- Depth-wise member at the foot and the head of a rack's four upright frames.
- Fits between two long members of 40 x 40 mm slotted aluminium profile (slot 8), whose facing sides are 570 mm apart. Each has a 6.5 mm hole straight through it on this member's axis, for a 5 mm key.
- A 40 mm square upright meets it at mid-length, from above on the lower members and from below on the upper ones. Its end has an M8 thread on the axis, whose screw must be reachable with a 5 mm key.
- The lower members are also held to a cart by M8 screws from below, 150 mm to each side of the middle.
- In a hard stop the loaded rack pushes lengthwise with about 250 N, shared by four frames.
- Dripping water; 1,200 a year.

Everything round it belongs to the 40 mm slot-8 system, so I use the same 6063 profile, sawn to 570 mm. Its slots take the cart's screws with ordinary slot nuts, at any position and without drilling. About 60 N for each frame is no strain on such a section.

Both ends are tapped M8, 20 mm deep. The profile's 6.8 mm core bore is already the right size for this. A 20 mm button-head screw, with its head in the long member's slot, passes a 4.3 mm lip and keeps 15.7 mm in the thread, about two diameters.

The upright in the middle is held the same way, with its screw's head inside this member's slot. A 6.5 mm hole straight through at mid-length lets the key reach that head from the far side. Upper and lower members are the same piece.

The model, in CadQuery:

```python
"""Cross member."""

import cadquery as cq

CART_D = 650
PROFILE = 40
SLOT = 8.2
SLOT_LIP = 4.3
CORE_BORE = 6.8
CROSS_L = CART_D - 2 * PROFILE
KEY_HOLE, END_THREAD = 6.5, 20  # for the end screws

VOID, VOID_AT = 6.4, 15  # the profile's corner voids


def profile(length):
    half, mouth = PROFILE / 2, SLOT / 2
    flank = [(mouth, half), (mouth, half - SLOT_LIP), (10, half - SLOT_LIP), (10, 11.8), (5.2, 7)]
    body = cq.Workplane("XY").rect(PROFILE, PROFILE).extrude(length).edges("|Z").fillet(1.5)
    slot = (
        cq.Workplane("XY")
        .polyline(flank[::-1] + [(-x, y) for x, y in flank])
        .close()
        .extrude(length)
    )
    for i in range(4):
        body = body.cut(slot.rotate((0, 0, 0), (0, 0, 1), 90 * i))
    voids = (
        cq.Workplane("XY")
        .rarray(2 * VOID_AT, 2 * VOID_AT, 2, 2)
        .rect(VOID, VOID)
        .extrude(length)
        .edges("|Z")
        .fillet(1)
    )
    core = cq.Workplane("XY").circle(CORE_BORE / 2).extrude(length)
    return body.cut(voids).cut(core)


def tapped_profile(length):
    thread = cq.Workplane("XY").circle(8 / 2).extrude(END_THREAD)
    return (
        profile(length)
        .cut(thread)
        .cut(thread.translate((0, 0, length - END_THREAD)))
    )


key_hole = (
    cq.Workplane("XZ", origin=(0, PROFILE / 2, CROSS_L / 2))
    .circle(KEY_HOLE / 2)
    .extrude(PROFILE)
)

result = tapped_profile(CROSS_L).cut(key_hole)
```
